- Forms the pivoting end of the slim tubes in a folding wheelchair: links, armrests and struts.
- Tube: 18 mm outside, cut off 10 mm beyond the pivot axis, with an 8.4 mm cross hole on that axis.
- Pivot: 8 mm steel shoulder screw, square to the tube.
- Clear width between the neighbouring faces: 25.4 mm at the tightest place, of which 12.4 mm lies on one side of the tube's axis.
- Steady load: up to 870 N along the tube, with slow swings when the chair is folded or an arm is raised.
- No greasing in service. Rain, grit, -25 to 50 °C.
- Eight go into each chair, so 80,000 a year.

One moulding serves all eight places, in PA6-GF30: stiff enough for the load, and able to run on a steel screw without grease.

The pivot end is a ball of 14.6 mm radius cut to 24.8 mm wide, which leaves 0.6 mm of end play in the tightest gap. Its 8.2 mm bore leaves 0.1 mm round the screw. The tube's designer is asked to open the tube's hole from 8.4 to 9 mm, which leaves 0.5 mm there: the nylon alone bears, and can wear by 0.4 mm before steel meets steel. With 8.4 mm it could wear by only 0.1 mm. About 3.3 mm of bore on each side of the tube takes the load: 870 / (6.6 x 8) = 16 MPa.

A 24 mm barrel runs 36 mm along the tube to hold it straight. Its socket is 18.1 mm across at the bottom and 19 mm at the mouth, so the slide that forms it can draw out. The bottom is closed, 4.6 mm thick in the middle, which covers the cut tube end. The screw passes through eye and tube.

Glue lets the eye take a pull. Nothing else fixes it to the tube, which would slide 0.2 mm in the socket until the edge of its own 8.4 mm hole rubbed on the screw, steel on steel without grease. So the eye is glued to the tube with gap-filling epoxy over the last 28 mm of the barrel, the tube sanded to bare steel there, the socket roughened and both degreased: 870 / (3.14 x 18 x 28) = 0.55 MPa in the glue. While it sets, a jig must hold the tube's hole centred on an 8 mm pin through the eye, and the pin parallel to the tube's other pivot. The pin alone would let the tube turn by 0.5 mm at a radius of 9 mm, or 3.2°, while the bore gives the screw only 0.2 mm in 24.8 mm, or 0.5°.

CAD program (CadQuery, mm):

```python
"""Eye."""

import cadquery as cq

PIVOT_BORE = 8.2
EYE_R, EYE_WIDTH, EYE_LENGTH, EYE_END, SLIM = 14.6, 24.8, 36, 10, 18  # the nylon eye on the ends of the slim tubes


def eye_socket():
    """The tube is glued in over the last 28 mm before the mouth."""
    return (
        cq.Workplane("XY")
        .polyline([
            (-EYE_END, 0),
            (-EYE_END, SLIM / 2 + 0.05),
            (2 * EYE_LENGTH, SLIM / 2 + 0.85),
            (2 * EYE_LENGTH, 0),
        ])
        .close()
        .revolve(360, (0, 0, 0), (1, 0, 0))
    )


neck = (
    cq.Workplane("XY")
    .moveTo(-EYE_END - 2, 0)
    .lineTo(-EYE_END - 2, 12 - 5)
    .tangentArcPoint((5, 5))
    .lineTo(EYE_LENGTH - 1, 12)
    .tangentArcPoint((1, -1))
    .lineTo(EYE_LENGTH, 0)
    .close()
    .revolve(360, (0, 0, 0), (1, 0, 0))
)

eye = (
    cq.Workplane("XY")
    .sphere(EYE_R)
    .intersect(cq.Workplane("XY").box(3 * EYE_R, 3 * EYE_R, EYE_WIDTH))
    .union(neck)
    .cut(eye_socket())
    .cut(cq.Workplane("XY").circle(PIVOT_BORE / 2).extrude(EYE_WIDTH, both=True))
)

result = eye
```
